- Lower frame of a sliding tow pin: carries its spring, gearmotor and switches.
- Datum: the pin's axis at floor level; x across, y rearward, z up.
- Hangs on two legs with outer faces at x ±62, by M6 screws at y ±40, z 230.
- Pin: 20 mm foot, lowest at z 154. A 14 mm spring inside it stands at z 151 round a rod tapped M5.
- Gearmotor on the −x side: axis y 0, z 198, boss 24 mm, four M4 screws on 40 × 32 mm (y by z). M8 × 1 switch at y −39, z 198.
- A 12 mm tab on the pin runs up and down at y 0 out to x 70, and must not turn. M8 × 1 switches on that side: y 17, z 162.5 and 212.5.
- Behind it a drive swings about y 179: radius 159 up to z 150; its wheels reach forward to y 35, up to z 174.
- Loads: spring 56 N; crank 440 N upward at x −37.
- 200 a year.

Spring below, motor on one side, guide slot on the other: that is a U. I bend it from 4 mm S235, 124 mm wide inside, so it slips over the legs and four M6 screws hold it. The web's top is at z 151, 3 mm under the pin's foot, with a countersunk hole for the spring rod's screw.

The crank's 440 N acts 27 mm from the motor leg's middle: 11.9 N m. Beside the boss and switch holes 68 mm of leg remain, so the stress is 66 MPa.

The other leg has an open slot 12.6 mm wide. It leaves the pin's tab 0.3 mm a side, which keeps the pin from turning, and lets the tab in from above.

The swinging drive shapes the rear. The web is cut to a 161 mm radius, 2 mm clear, and the legs slope back above the wheels. Holes are cut, drilled or tapped, then it is zinc plated.

CAD program (CadQuery, mm):

```python
"""Pin cradle. Lower half of the frame: motor and cam switch on one leg, slot and pin switches on the other, spring on the web."""

import cadquery as cq

CLEAR = {3: 3.4, 4: 4.5, 5: 5.5, 6: 6.6, 8: 9, 10: 11, 12: 13.5}
SINK = 2.24  # ISO 10642 head, in thread diameters
BEND = 4
PIN_Y = 456
PIN_STROKE = 50
PIN_PLATE_Z = 160
PIN_PLATE = 5
CAM_SWITCH_Y = 39
FOLLOWER_D = 16
PIN_THROW = PIN_STROKE / 2
PIN_CAM_Z = PIN_PLATE_Z + PIN_PLATE + FOLLOWER_D / 2 + PIN_THROW
HANGER_X = 62
CRADLE, CRADLE_Z, CRADLE_TOP_Z, CRADLE_SCREWS, TAB_W, PIN_SWITCH_Y = 4, 147, 239, (40, 230), 12, 17
SWING_R = 161  # the cradle's web keeps so far from the swivel's axis, clear of the chain guards
WORM_HOLES = (40, 32)
WORM_BOSS = 24
DRIVE_Y = 635
SIGNS = (1, -1)

PIN_SWITCH_Z = [PIN_PLATE_Z + PIN_PLATE / 2 + rise for rise in (0, PIN_STROKE)]

side, reach = HANGER_X + CRADLE, CRADLE_SCREWS[0] + 10
outer = BEND + CRADLE

cradle = (
    cq.Workplane("XZ")
    .moveTo(-side, CRADLE_TOP_Z)
    .lineTo(-side, CRADLE_Z + outer)
    .tangentArcPoint((outer, -outer))
    .lineTo(side - outer, CRADLE_Z)
    .tangentArcPoint((outer, outer))
    .lineTo(side, CRADLE_TOP_Z)
    .lineTo(side - CRADLE, CRADLE_TOP_Z)
    .lineTo(side - CRADLE, CRADLE_Z + outer)
    .tangentArcPoint((-BEND, -BEND))
    .lineTo(-side + outer, CRADLE_Z + CRADLE)
    .tangentArcPoint((-BEND, BEND))
    .lineTo(-side + CRADLE, CRADLE_TOP_Z)
    .close()
    .extrude(reach, both=True)
)

clear = (
    cq.Workplane("YZ")
    .polyline([
        (-reach, CRADLE_Z),
        (25, CRADLE_Z),
        (25, PIN_PLATE_Z + 4),
        (reach, PIN_CAM_Z),
        (reach, CRADLE_TOP_Z),
        (-reach, CRADLE_TOP_Z),
    ])
    .close()
    .extrude(side, both=True)
    .edges("|X and >Z")
    .fillet(5)
)
cradle = cradle.intersect(clear)  # the drive wheels swing past behind

swing = cq.Workplane("XY", origin=(0, DRIVE_Y - PIN_Y, CRADLE_Z)).circle(SWING_R).extrude(CRADLE)
slot = cq.Workplane("XY", origin=(side, 0, CRADLE_Z)).box(
    2 * (CRADLE + BEND + 4), TAB_W + 0.6, CRADLE_TOP_Z - CRADLE_Z, centered=(True, True, False)
)
cradle = cradle.cut(swing).cut(slot)

# A clearance hole with the seat of an ISO 10642 head
cradle = cradle.faces("<Z").workplane(origin=(0, 0, CRADLE_Z)).cskHole(CLEAR[5], SINK * 5, 90)

screws = (
    cq.Workplane("YZ")
    .pushPoints([(s * CRADLE_SCREWS[0], CRADLE_SCREWS[1]) for s in SIGNS])
    .circle(CLEAR[6] / 2)
    .extrude(side, both=True)
)
pin_switches = (
    cq.Workplane("YZ", origin=(side - CRADLE, 0, 0))
    .pushPoints([(PIN_SWITCH_Y, z) for z in PIN_SWITCH_Z])
    .circle(8 / 2)
    .extrude(CRADLE)
)
motor = (
    cq.Workplane("YZ", origin=(-side, 0, PIN_CAM_Z))
    .circle((WORM_BOSS + 0.3) / 2)
    .rarray(*WORM_HOLES, 2, 2)
    .circle(4 / 2)
    .pushPoints([(-CAM_SWITCH_Y, 0)])
    .circle(8 / 2)
    .extrude(CRADLE)
)

result = cradle.cut(screws).cut(pin_switches).cut(motor)
```
